Inside a hollow robot joint, a small sleeve centres a thin cable tube on the slowly turning output and carries a bearing for the fast rotor around it. One sleeve must suit all joint sizes.

Heights from the output flange's inner face, positive toward the motor:

- Below: an aluminium flange with a 17 mm bore, 7 or 8 mm deep. The sleeve must stay fast in it.
- Above: a ball bearing 17 x 23 x 4 mm, standing 1.5 mm off the face. Its outer ring turns at up to 3,600 rpm and must not rub on sleeve or flange.
- The tube's end is turned to 14 mm and must sit true and tight. The tube's bore is 12.3 mm.
- A cable plug of 10 x 4.2 mm passes through. A rubber plug for a 12 mm bore closes the lower end.
- The joint warms by about 50 K.
- 360 a year.

Three fits must share one axis, so this is a turned part. Stainless steel 304 lets a wall of only 1.5 mm take a press fit inside and out.

The spigot is 17.04 mm across, 0.04 over the flange's bore. Aluminium grows more than stainless when warm, but over 50 K that costs only about 0.005 mm of the grip. The spigot is 7 mm long, so it fits the thinner flange and ends 1 mm inside the thicker one.

A collar, 19 mm across and 1.5 mm high, stops the sleeve on the flange and spaces the bearing off. It stays inside the bearing's turning outer ring. The journal above is 16.99 mm. A full 17 mm would be too tight for the bearing: the tube's press swells the journal by about 0.008 mm, and over 50 K stainless outgrows bearing steel by another 0.004 mm, while a bearing of normal clearance may have only 0.003 mm to give. At 16.99 mm the ring slips on, the tube's press takes up most of the play, and the warm journal stands only about 0.002 mm over a 17 mm ring.

The tube's seat is 13.98 mm wide and 6 mm deep, for a light press. The tube goes 2 mm further, into the flange, where the spigot's press closes the thin wall by about 0.015 mm and would nearly double the tube's 0.02 mm. These 2 mm are therefore relieved to 14.1 mm. Below them the bore narrows to 12 mm, which passes the plug's 10.8 mm diagonal and grips the rubber. The mouth flares to 15 mm, so neither cables nor rubber meet a sharp edge.

CAD program (build123d, mm):

```python
"""Tube hub. Carries the rotor's front bearing and the output tube; the cores leave through a grip in its flared mouth."""

import math
from build123d import *

LEAD_IN = 0.5
FIT = 0.04
FRONT_BEARING = (17, 23, 4)  # 6703, free to slide in the wave generator
TUBE_END, TUBE_PRESS = 14, 0.02  # the output tube's ends are turned true; one is pressed into the hub
HUB_BORE, HUB_COLLAR, HUB_SPIGOT, HUB_SEAT = 12, (19, 1.5), 7, 8  # the hub in each output flange
JOURNAL_PLAY = 0.01  # the tube's press swells the journal by most of this
SEAT_RELIEF = 14.1  # clears the tube inside the flange, whose press closes the wall there


def broken(outline):
    """An outline whose corners (x, y, c) are chamfered by c."""
    points = []
    for before, corner, after in zip(outline[-1:] + outline[:-1], outline, outline[1:] + outline[:1]):
        if len(corner) == 2:
            points += [tuple(corner)] * (math.dist(corner, before[:2]) > 0.001)
            continue
        for other in (before, after):
            share = corner[2] / math.dist(corner[:2], other[:2])
            points.append((corner[0] + (other[0] - corner[0]) * share, corner[1] + (other[1] - corner[1]) * share))
    return points


def shape(outline, plane=Plane.XY, radius=0):
    points = broken(list(outline))
    if sum(a[0] * b[1] - b[0] * a[1] for a, b in zip(points, points[1:] + points[:1])) < 0:
        points.reverse()
    with BuildSketch(plane) as sketch:
        Polygon(*points, align=None)
        if radius:
            fillet(sketch.vertices(), radius)
    return sketch.sketch


def turned(outline, mode=Mode.ADD, at=Location()):
    """Revolves an outline of (radius, z) about the z axis of at."""
    revolve(at * shape(outline, Plane.XZ), Axis.Z.located(at), mode=mode)


HUB_L = HUB_COLLAR[1] + FRONT_BEARING[2] + LEAD_IN


def hub_outlines():
    """Outside from the journal's end to the spigot's, and inside back again; z = 0 on the output flange."""
    journal, spigot, collar = (FRONT_BEARING[0] - JOURNAL_PLAY) / 2, (FRONT_BEARING[0] + FIT) / 2, HUB_COLLAR[0] / 2
    seat, relief = (TUBE_END - TUBE_PRESS) / 2, SEAT_RELIEF / 2
    return ([(journal, HUB_L, 0.3), (journal, HUB_COLLAR[1]), (collar, HUB_COLLAR[1]), (collar, 0), (spigot, 0), (spigot, -HUB_SPIGOT, 0.3)],
            [(HUB_BORE / 2 + 1.5, -HUB_SPIGOT), (HUB_BORE / 2 + 0.4, 1 - HUB_SPIGOT), (HUB_BORE / 2, 3 - HUB_SPIGOT), (HUB_BORE / 2, HUB_L - HUB_SEAT), (relief, HUB_L - HUB_SEAT), (relief, 0), (seat, 0), (seat, HUB_L, 0.3)])


outside, inside = hub_outlines()
with BuildPart() as part:
    turned(outside + inside)

result = part.part
```
